A small hose that sweeps dirt behind a pool cleaner needs an outlet whose flow the owner sets by hand but can't shut off. It hangs from a PP-GF30 feed pipe, in a 9 mm socket that faces down and is 6 mm deep, with a 15 mm rim and a key 2 x 1.4 mm, 3.5 mm high, on the cleaner's left with its middle 6.5 mm from the socket's axis, and sends water at 1.6 bar rearward into a hose of 10 mm bore. The control is a bought M4 x 16 steel thumb screw with a 16 mm head and a spring 10 mm across outside and 8.6 inside. From the socket's mouth, the hull lies 10.9 mm ahead, the floor 64 mm below, and the axle of the 180 mm rear wheels 96 mm ahead and 26 mm up; when the nose rises, no metal may touch the floor. Make 20,000 a year.

The steel head decides the layout. The screw lies across the cleaner, 3.5 mm above the hose barb's axis, so when the nose rises the plastic barb meets the floor before the head does, at about 25 degrees.

The screw's tip crosses a 4.4 mm throat. Screwed home, its head stops on a boss 15 mm from the throat's axis, and the tip ends 1 mm past that axis. About 1.2 mm stays open, so the flow can't be shut off. The spring fits over the 8 mm boss and rests on a shoulder, and its push on the head holds the setting.

The body is injection moulded in PP-GF30, like the pipe, so it can be welded into the socket. Its spigot has a 2 mm long melting band and a notched collar for the key. The barb and the screw's shoulder hide more than half of the collar from below, so the welding horn presses on the stem's flat foot. That is about 18 mm from the weld, which is far for PP, so trial welds must still prove it. The M4 thread is tapped after moulding. The barb is 10.2 mm across, with a bore of 6 mm at its tip.

The part in CadQuery (millimetres):

```python
"""Sweep outlet. The regulator's tip runs across its throat.

The origin is where the throat's axis meets the barb's, 12 mm below the socket's mouth; z points up and y to the rear.
SWEEP_Z and SWEEP_SOCKET_Z are heights over the floor."""

import cadquery as cq

FINE_DRAFT = 0.6  # degrees, on the bores and on the screw's shoulder and boss
PLAY, LEAD_IN = 0.2, 0.4
FAR = 400  # reach of a cut that goes through all
WELD_BITE, WELD_L = 0.4, 2  # shear band: how much wider than its socket's narrow end, and how long
WELD_COLLAR = 1.5
KEY_W = 2
KEY_T = 1.4
BARB_D = 12.2
BARB_BEAD_D = 13.2
BARB_L = 18
SWEEP_SOCKET_D, SWEEP_SOCKET_Z = 15, 64
SWEEP_Z = 52
SWEEP_THROAT_D = 4.4
SWEEP_BARB_D, SWEEP_BORE = 10.2, 6  # barb for sweep hose of 10 bore
SWEEP_STEM_D, SWEEP_FOOT = 10.8, 5.8
SWEEP_SPIGOT_L = 5
SWEEP_NECK = 6
SWEEP_SPIGOT_D = 9
SWEEP_SHOULDER_D, SWEEP_SHOULDER_L = 10.4, 10
SWEEP_BOSS_D, SWEEP_BOSS_L = 8, 15
REGULATOR_D = 4  # thumb screw DIN 653
REGULATOR_RISE = 3.5  # over the barb's axis; it lies across the cleaner, where the floor can't reach its head

SWEEP_JOINT = SWEEP_SOCKET_Z - SWEEP_Z  # height of the spigot's shoulder


def weld_spigot(bore, collar_d, length):
    """A fitting's end, toward +z from its shoulder: a pilot, then the band that shears into the socket. The collar's notch takes the socket's key."""
    band, pilot = (bore + WELD_BITE) / 2, (bore - PLAY / 2) / 2
    notch = (
        cq.Workplane("XY")
        .box(FAR, KEY_W + PLAY, FAR, centered=(False, True, True))
        .translate((collar_d / 2 - KEY_T - 2 * PLAY, 0, 0))
    )
    return (
        cq.Workplane("XZ")
        .polyline([
            (0, -WELD_COLLAR), (collar_d / 2, -WELD_COLLAR), (collar_d / 2, 0), (band, 0), (band, WELD_L),
            (pilot, WELD_L + 0.3), (pilot, length - LEAD_IN), (pilot - LEAD_IN, length), (0, length),
        ])
        .close()
        .revolve(360, (0, 0), (0, 1))
        .cut(notch)
    )


def barb(start, d=BARB_D, length=BARB_L):
    """A hose barb along y with one bead, solid, and its neck from the origin to start."""
    r, bead, end = d / 2, d / 2 + (BARB_BEAD_D - BARB_D) / 2, start + length
    return (
        cq.Workplane("XY")
        .polyline([(0, 0), (r, 0), (r, end - 6), (bead, end - 5.5), (bead, end - 5), (r - 0.3, end), (0, end)])
        .close()
        .revolve(360, (0, 0), (0, 1))
    )


stem = (
    cq.Workplane("XY", origin=(0, 0, -SWEEP_FOOT))
    .circle(SWEEP_STEM_D / 2)
    .extrude(SWEEP_FOOT + SWEEP_JOINT)
    .faces("<Z")
    .edges()
    .fillet(1)
)

shoulder = (
    cq.Workplane("ZY", origin=(0, 0, REGULATOR_RISE))
    .circle(SWEEP_SHOULDER_D / 2)
    .extrude(SWEEP_SHOULDER_L, taper=FINE_DRAFT)
)
boss = (
    cq.Workplane("ZY", origin=(-SWEEP_SHOULDER_L, 0, REGULATOR_RISE))
    .circle(SWEEP_BOSS_D / 2)
    .extrude(SWEEP_BOSS_L - SWEEP_SHOULDER_L, taper=FINE_DRAFT)
)

# the bores widen toward their mouths
throat = (
    cq.Workplane("XY")
    .circle(SWEEP_THROAT_D / 2)
    .extrude(SWEEP_JOINT + SWEEP_SPIGOT_L, taper=-FINE_DRAFT)
)
barb_bore = (
    cq.Workplane("XZ", origin=(0, SWEEP_NECK + BARB_L, 0))
    .circle(SWEEP_BORE / 2)
    .extrude(SWEEP_NECK + BARB_L + SWEEP_THROAT_D / 2 + 0.3, taper=FINE_DRAFT)
)
# M4, for the regulator
regulator_bore = (
    cq.Workplane("YZ", origin=(-SWEEP_BOSS_L, 0, REGULATOR_RISE))
    .circle(REGULATOR_D / 2)
    .extrude(SWEEP_BOSS_L)
)

result = (
    stem
    .union(weld_spigot(SWEEP_SPIGOT_D, SWEEP_SOCKET_D, SWEEP_SPIGOT_L).translate((0, 0, SWEEP_JOINT)))
    .union(barb(SWEEP_NECK, SWEEP_BARB_D))
    .union(shoulder)
    .union(boss)
    .cut(throat)
    .cut(barb_bore)
    .cut(regulator_bore)
)
```
